The robot shows simple pictures on an LED board at its front. Design the face over it: the LEDs should shine through when lit, and the board should hardly show when they are off. 3,000 a year.

Datum: centre of the LED board, seen from the front; x sideways, y up, mm.
- LED board: 60 × 27 × 1.6, with four rivet holes on 52 × 20 centres. It hangs behind the face on 1.2 mm spacers, by 2 mm snap rivets with a grip of 4.8.
- Two standoffs with M3 threads at x ±18.5, y -17 carry the face and the board.
- Keep below y 24, where another sensor board begins, and above y -30.

Children will poke at it with fingers. It should look like a face plate, not a cut rectangle.

Smoked acrylic does the optical job by itself: dark when the LEDs are off, bright enough to read when they are on. It is laser-cut with its film on, so a free outline costs no tooling.

The rivets fix the thickness: 4.8 less 1.2 for the spacer and 1.6 for the board leaves 2 mm.

The plate is about 72 mm wide and 43 mm high, shaped like a shield, with corners rounded by 1 mm. It runs from y -22.5 to 20.7, within the room given. Its lower edge steps down into two feet that take the screws, with at least 3.8 mm of acrylic round each hole.

The LED board's lower corners, at x ±30, y -13.5, set the slope of the lower edges. The outline's corners at x ±34.5 sit at y -11, which puts the board's corners 1 mm inside the edge. With the outline's corners at y -7.5, the board's would lie 0.7 mm outside, and even rounded by 1 mm they would show by 0.3 mm.

The rivet holes are 2.4 mm and the screw holes 3.4 mm. Acrylic cracks if a fastener wedges in it, so the fit is left to the LED board and the standoffs.

The model, in CadQuery:

```python
"""Shield face."""

import cadquery as cq

ACRYLIC = 2
M3_LOOSE = 3.4
FACE_SCREW_X = 18.5
FACE_SCREW_DOWN = 17
FACE_OUTLINE = [(9.2, -16), (15.5, -22.5), (21, -22.5), (34.5, -11), (36.2, 10), (31.4, 15), (24.5, 16), (20.5, 20.7), (6.4, 20.7), (4, 18.5)]
FACE_RADIUS = 1
RIVET_PITCH = (52, 20)
RIVET_LOOSE = 2.4
SIDES = (1, -1)


def both(points):
    """The points and their twins on the other side."""
    return [(side * x, y) for x, y in points for side in SIDES]


def whole(half):
    """A symmetric outline from its right half."""
    return [*half, *[(-x, y) for x, y in reversed(half)]]


result = (
    cq.Workplane("XY")
    .polyline(whole(FACE_OUTLINE))
    .close()
    .extrude(ACRYLIC)
    .edges("|Z")
    .fillet(FACE_RADIUS)
    .faces(">Z")
    .workplane(origin=(0, 0, 0))
    .rarray(*RIVET_PITCH, 2, 2)
    .hole(RIVET_LOOSE)
    .faces(">Z")
    .workplane(origin=(0, 0, 0))
    .pushPoints(both([(FACE_SCREW_X, -FACE_SCREW_DOWN)]))
    .hole(M3_LOOSE)
)
```
